Two fingers slide side by side in a parts escapement, and a rocker between them must never let both be withdrawn. X is forward from the rocker's pivot, Z up from the floor it lies on.
- Fingers: inner faces at Y ±4.07, travel 15 mm. Extended, a finger's rear end is at X 6.65, its inner edge cut back at 20° over the last 4 mm; withdrawn, at X −8.35.
- An extended finger may back off 1 mm at most until the other is within 3 mm of full travel. With that one fully out, it pushes the rocker across.
- The locked finger pulls with 125 N.
- Pivot: 4.37 mm pin with a shoulder at Z 6.55. A wall stands at X 9.67.
- Way in, from above: an opening 11.4 mm wide from X −8.85 to 2.65, its front end rounded to 8.2 mm radius; then forward.
- Greased; 500 a year.

The head must be wider than the 8.14 mm gap, so that one lobe is always behind a finger. At 9.0 mm it stands 0.86 mm behind, and rests only 3.4° to each side. A locked finger then backs off about 0.8 mm.

On the 20° ramp, 125 N becomes 365 N. On lobes of 1.4 mm radius and 6.4 mm height this is a contact pressure of about 1.2 GPa, so I use O1, hardened. Eye and outline are milled in one set-up, which ties the lobes to the pivot; the faces are ground flat. At 6.4 mm thick it has 0.15 mm of play under the pin's shoulder.

The opening limits the length. I cut the tail off 1.1 mm behind the pivot, which leaves the 4.5 mm eye open at the back. It still wraps two thirds of the pin, and the finger's pull presses its closed front against the pin.

The model, in CadQuery:

```python
"""Toggle. From the pivot's axis along X; Z = 0 is at half its thickness, 3.2 above the floor it lies on."""

from math import cos, hypot, radians, sin, tan
import cadquery as cq

EDGE = 0.15  # broken edges
ARM_L, HEAD_W, LOBE_D = 7.5, 9, 2.8  # the head is 0.86 wider than the fingers' gap, so one lobe always locks
LOBE_Y = (HEAD_W - LOBE_D) / 2
TOGGLE_R = hypot(ARM_L, LOBE_Y) + LOBE_D / 2
TOGGLE_T, FLANK_ANGLE = 6.4, 10
EYE_BORE, TAIL_L = 4.5, 1.1  # the eye is cut short to pass the opening, and still wraps two thirds of its pin


def toggle_plan():
    """A sector about the pivot with a lobe at each corner, seen from above."""
    slope = radians(FLANK_ANGLE)
    waist = LOBE_Y + LOBE_D / 2 / cos(slope) - ARM_L * tan(slope)
    tail_y = waist - TAIL_L * tan(slope)
    # where each lobe meets its flank and the nose
    flank_x = ARM_L - LOBE_D / 2 * sin(slope)
    flank_y = LOBE_Y + LOBE_D / 2 * cos(slope)
    reach = TOGGLE_R / hypot(ARM_L, LOBE_Y)
    nose_x, nose_y = ARM_L * reach, LOBE_Y * reach
    return (
        cq.Workplane("XY")
        .moveTo(-TAIL_L, -tail_y)
        .lineTo(flank_x, -flank_y)
        .tangentArcPoint((nose_x, -nose_y), relative=False)
        .threePointArc((TOGGLE_R, 0), (nose_x, nose_y))
        .tangentArcPoint((flank_x, flank_y), relative=False)
        .lineTo(-TAIL_L, tail_y)
        .close()
    )


result = (
    toggle_plan()
    .extrude(TOGGLE_T / 2, both=True)
    .edges("|Z and <X")
    .fillet(TAIL_L)
    .faces(">Z")
    .workplane(origin=(0, 0, 0))
    .cskHole(EYE_BORE, EYE_BORE + 2 * EDGE, 90)
)
```
